- Rotating disc of a holding brake. Springs squeeze it between two steel plates, and it must hold at least 0.32 Nm.
- Datum: the armature's friction face with the brake shut, z = 0.
- Armature: 10 mm bore. Spring force 66 N.
- Fixed plate: z = 3 to 5, 19.4 mm bore.
- Spacers round the disc reach in to 12.5 mm radius. A housing wall stands at z = 5.6.
- Hub on the shaft: 12 mm square with 1.2 mm corner radii, z = 0.5 to 5. The disc must slide freely along it.
- Play on the hub: about 1° at most.
- When the brake lifts, the armature moves only 0.1 mm, and the disc runs free at up to 5000 rpm.
- 6,000 a year.

Holding torque sets the friction ring. Between 20 and 24 mm diameter the mean radius is 11 mm. Two faces then hold 66 × 2 × 0.011 × 0.3 = 0.44 Nm with a friction of only 0.3. The pressure is 66 N on 138 mm², or 0.48 MPa.

The disc is resin-bonded friction lining throughout, hot-pressed to shape. With 0.1 mm of lift, its thickness matters more than anything else, so both faces are fine-turned to 3 mm. Inside the ring they are relieved by 0.3 mm, and only the ring touches.

A 3 mm disc alone would bear on only about half of the hub. An 18.6 mm collar therefore extends into the fixed plate's bore, up to z = 5, and the square uses the hub's full length.

The square is broached to 12.08 mm. That gives 0.08 mm to slide, and 0.04 mm a side over a 4.8 mm half flat is about 1° in all.

CAD program (OpenSCAD, mm):

```openscad
// Friction disc.

$fn = 96;

LINING_D = 24;
LINING_ID = 20;
LINING_T = 3;
LINING_RELIEF = 0.3;
DISC_COLLAR_D = 18.6;
FIXED_T = 2;
HUB_AF = 12;
HUB_R = 1.2;
HUB_PLAY = 0.08;

DISC_TOP = LINING_T + FIXED_T;
eps = 0.01;

function lean(height, draft) = height * tan(draft);

module rounded_square(size, r) {
    offset(r = r)
        square(size - 2 * r, center = true);
}

module disc() {
    inner = LINING_ID / 2;
    outer = LINING_D / 2;
    collar = DISC_COLLAR_D / 2;

    difference() {
        // The (radius, z) outline of a round feature.
        rotate_extrude()
            polygon([
                [0, LINING_RELIEF],
                [inner - LINING_RELIEF, LINING_RELIEF],
                [inner, 0],
                [outer, 0],
                [outer - lean(LINING_T, 1), LINING_T],
                [inner, LINING_T],
                [inner - LINING_RELIEF, LINING_T - LINING_RELIEF],
                [collar, LINING_T - LINING_RELIEF],
                [collar - lean(FIXED_T, 2), DISC_TOP],
                [0, DISC_TOP]
            ]);

        translate([0, 0, -eps])
            linear_extrude(DISC_TOP + 2 * eps)
                rounded_square(HUB_AF + HUB_PLAY, HUB_R);
    }
}

disc();
```
